Eight insulated wires must be held in place while a plug's cover drives them onto fixed metal forks. This part holds them and travels with the cover.

Closed position, mm; x from centre, y back from the front of the plug's nose, z up from the plug's underside:
- Wires: up to 1.6 over insulation, fed from the rear.
- Forks, 0.4 thick and 2.2 wide, at x ±1.15 and ±3.45. Four at y 19.7 and 22.1 connect at z 2.15, tips z 0.8. Four at y 26.2 and 27.6 connect at z 4.85, tips z 3.5. In each four, those at x -3.45 and 1.15 have the smaller y.
- Above: a deck at z 3.7 as far back as y 24.5, then a board at z 7.3.
- Cover: cheeks 11.68 apart at z 1, their tops at z 6.3 as far back as y 28.7, with windows y 28.4–30.1, z 1.0–3.4, and toes that reach forward to y 23.7 at z 1.35–2.8; its floor starts at y 25.7 and carries this part at z 0.65.
- Two fixed hooks, y 16.5–18.1, tips x 4.05 and z 0.7, hold the front up.
- Beside it: two fixed posts, 10.6 apart, y 15.2–18.4; behind them two fixed wings, also 10.6 apart, underside z 2.9, as far back as y 25.
- V-0 insulation; 300,000 a year.

V-0 PA6 insulates the wires and lets the piece snap into the cover. It is injection moulded: the core carries blades for the forks' slots, and eight pins drawn to the rear leave the wire passages.

The four lower wires are threaded into closed bores. These are 1.7 at the front and widen 0.5° a side toward a funnelled mouth, which frees the pins and helps the installer. In bores of 1.6, a 1.6 wire would have no play at the front, and might stick short of the forks at y 19.7; 1.7 gives it 0.1. The upper four are pressed down into open seats, whose 1.1 necks keep 1.6 wires from lifting out. The upper block starts at y 25.2, so cut wire ends have 0.7 before the deck.

Each fork has a cross slot with 0.1 of play a side and a funnel on top, so a slightly bent fork still enters.

Two arms 0.6 thick snap into the cheeks' windows and fill their height to 0.05 at each edge, which stops the piece tipping. At the front, two ledges rest on the hooks.

CAD program (FreeCAD, mm):

```python
"""Loading piece."""

import FreeCAD as App
import Part
from FreeCAD import Vector
from math import radians, tan

WIDTH = 13.3
WALL = 0.7
DRAFT, PLAY, SNUG, EDGE_R = 1, 0.1, 0.05, 0.3
SIDE_X = WIDTH / 2
STEP_Y = 15.2
POST_X, POST_Y = 5.3, 18.4
NOTCH_Y0 = 25.1
NOTCH_Z = 7.4
ROOF_Z = 8.3
BARB = 0.3
BOARD_T = 0.8
FOIL_T = 0.2
FOIL_Z = ROOF_Z - FOIL_T
BOARD_Z = FOIL_Z - BOARD_T
WIRE_D, WIRE_PITCH, BORE_Z, SEAT_Z = 1.6, 2.3, 2.15, 4.85  # two levels of four wires
BORE_D = WIRE_D + 0.1  # the closed bores' front, where the thickest wire must still slide
TALL_ROWS, SHORT_ROWS = (19.7, 22.1), (26.2, 27.6)
FORK_T = 0.4
FORK_W = 2.2
FORK_REACH = 1.35
WIRE_XS = [(n - 1.5) * WIRE_PITCH for n in range(4)]
TALL_FORKS, SHORT_FORKS = ([(x, rows[n % 2]) for n, x in enumerate(WIRE_XS)] for rows in (TALL_ROWS, SHORT_ROWS))
LEAD = 0.3  # lead-in of the forks' slots
DECK_Z = 3.7
ARM_T = 0.6
HOOK_X, HOOK_YS, HOOK_Z = 4.45, (16.5, 18.1), 0.7  # two hooks inside the posts hold the loading piece's front shut
FLOOR_Z0, FLOOR_Z1, FLOOR_Y = 0.2, 1.0, 25.7
CHEEK_Z = 6.3
TOE_Y = 23.7
TOE_Z0 = 1.35
TOE_Z1 = 2.8
TOE_LEAD = 0.3
CHEEK_WINDOW = (28.4, 30.1, FLOOR_Z1, 3.4)
TROUGH_X = 4.9
BED_Z = 0.65
BLOCK_Y, SEAT_NECK, SLIT, PIN_DRAFT, FUNNEL = 28.55, 1.1, 0.4, 0.5, 0.25


def slab(width, y0, y1, z0, z1):
    """A block on the centre line."""
    return Part.makeBox(width, y1 - y0, z1 - z0, Vector(-width / 2, y0, z0))


def flanks(x0, x1, y0, y1, z0, z1):
    """A block from x0 out to x1, on both sides."""
    return Part.makeCompound(
        [Part.makeBox(x1 - x0, y1 - y0, z1 - z0, Vector(x, y0, z0)) for x in (x0, -x1)]
    )


def outline(points):
    """A flat face within a closed polygon."""
    return Part.Face(Part.makePolygon(points + points[:1]))


def crosswise(corners, width, x=0, y=0):
    """A side outline (y, z), extruded over a width centred on x."""
    return outline([Vector(x - width / 2, y + u, v) for u, v in corners]).extrude(Vector(width, 0, 0))


def rounded(block, radius, *middles):
    """A block with a fillet on the edges that have these midpoints."""
    edges = [e for e in block.Edges if any((e.CenterOfMass - m).Length < 1e-6 for m in middles)]
    return block.makeFillet(radius, edges)


def symmetric(half):
    return half + [(-u, v) for u, v in reversed(half)]


def lean(height):
    return height * tan(radians(DRAFT))


def fork_slot(x, y, floor, top):
    """A cross slot for a fork, with a funnel at its top."""
    half = FORK_T / 2 + PLAY
    corners = symmetric([(half, floor), (half, top - 1.5 * LEAD), (half + LEAD, top)])
    return crosswise(corners, FORK_W + 2 * PLAY, x, y)


def cheek_room(z):
    return SIDE_X - WALL - lean(NOTCH_Z - z)


def wire_way(x, z, front, width):
    """A passage of the loading piece, widening from its front toward the cable and ending in a funnel."""
    throat = width / 2 + (BLOCK_Y - front) * tan(radians(PIN_DRAFT))
    profile = [(0, front), (width / 2, front), (throat, BLOCK_Y - LEAD), (WIRE_D / 2 + FUNNEL, BLOCK_Y), (0, BLOCK_Y)]
    return outline([Vector(x + r, y, z) for r, y in profile]).revolve(Vector(x, 0, z), Vector(0, 1, 0), 360)


inner_x, front, deck, top = cheek_room(FLOOR_Z1) - PLAY, NOTCH_Y0 + PLAY, DECK_Z - PLAY, BOARD_Z - PLAY

# Bottom plate, sides that take the cheeks' toes, and the blocks for the two levels of wires
plate = rounded(
    slab(2 * (POST_X - PLAY), STEP_Y, TOE_Y, FLOOR_Z0, FLOOR_Z1),
    EDGE_R,
    Vector(0, STEP_Y, FLOOR_Z0),
)
sides = crosswise(
    [
        (POST_Y + PLAY, FLOOR_Z0),
        (FLOOR_Y - SNUG, FLOOR_Z0),
        (FLOOR_Y - SNUG, TOE_Z0 - SNUG),
        (TOE_Y - PLAY, TOE_Z0 + TOE_LEAD - SNUG),
        (TOE_Y - PLAY, TOE_Z1),
        (POST_Y + PLAY, TOE_Z1),
    ],
    2 * SIDE_X,
)
bore_block = rounded(
    slab(2 * (POST_X - PLAY), POST_Y + PLAY, front, FLOOR_Z1, deck),
    EDGE_R,
    Vector(0, POST_Y + PLAY, deck),
)
seat_block = crosswise(
    [(front, BED_Z), (BLOCK_Y, BED_Z), (BLOCK_Y, top), (front + lean(top - deck), top), (front, deck)],
    2 * inner_x,
)
piece = (
    plate.fuse(sides)
    .fuse(bore_block)
    .fuse(seat_block)
    .fuse(flanks(POST_X, SIDE_X, FLOOR_Y, BLOCK_Y, CHEEK_Z + PLAY, top))  # lugs that slide over the cheeks
    .fuse(slab(2 * TROUGH_X, POST_Y + PLAY, FLOOR_Y - SNUG, 0, FLOOR_Z0))  # sole, level with the plug's underside, for the pliers that press the cover shut
    .removeSplitter()
)

# A ledge on each side for the plug body's hooks
notch_y, ledge_x = HOOK_YS[0] - EDGE_R, HOOK_X - PLAY
ledge_y, ledge_top = (notch_y + POST_Y + PLAY) / 2, BORE_Z - BORE_D / 2 - SNUG
ledge = rounded(
    slab(2 * ledge_x, notch_y, POST_Y + PLAY, HOOK_Z + SNUG, ledge_top),
    2 * PLAY,
    Vector(-ledge_x, ledge_y, ledge_top),
    Vector(ledge_x, ledge_y, ledge_top),
)
piece = piece.cut(
    flanks(ledge_x - BARB - PLAY, POST_X, notch_y, POST_Y + PLAY, FLOOR_Z0, FLOOR_Z1)
).fuse(ledge).removeSplitter()

# Two spring arms catch in the cheeks' windows and fill their height, so that the piece cannot tip
y0, y1, z0, z1 = (limit + side * SNUG for limit, side in zip(CHEEK_WINDOW, (1, -1, 1, -1)))
arm_x, tip_x = inner_x - ARM_T, cheek_room(z1) + BARB
arm = outline(
    [
        Vector(arm_x, FLOOR_Y - SNUG, z0),
        Vector(inner_x, FLOOR_Y - SNUG, z0),
        Vector(inner_x, y0, z0),
        Vector(tip_x, y0, z0),
        Vector(tip_x, y0 + EDGE_R, z0),
        Vector(inner_x - 0.1, y1, z0),
        Vector(arm_x, y1, z0),
    ]
).extrude(Vector(0, 0, z1 - z0))
piece = (
    piece.cut(flanks(arm_x - SLIT, SIDE_X, FLOOR_Y - SNUG, BLOCK_Y, 0, z1 + SLIT))
    .fuse(arm)
    .fuse(arm.mirror(Vector(0, 0, 0), Vector(1, 0, 0)))
    .removeSplitter()
)

# Four bores, four seats between flared prongs, and a cross slot for each fork
neck = symmetric([(SEAT_NECK / 2, SEAT_Z), (SEAT_NECK / 2, SEAT_Z + WIRE_D / 2), (WIRE_D / 2, top)])
for x in WIRE_XS:
    piece = piece.cut(wire_way(x, BORE_Z, POST_Y + PLAY, BORE_D)).cut(wire_way(x, SEAT_Z, front, WIRE_D))
    piece = piece.cut(
        outline([Vector(x + u, front, v) for u, v in neck]).extrude(Vector(0, BLOCK_Y - front, 0))
    )
for x, y in TALL_FORKS:
    piece = piece.cut(fork_slot(x, y, BORE_Z - FORK_REACH - PLAY, deck))
for x, y in SHORT_FORKS:
    piece = piece.cut(fork_slot(x, y, SEAT_Z - FORK_REACH - PLAY, top))

result = piece.removeSplitter()
Part.show(result)
```
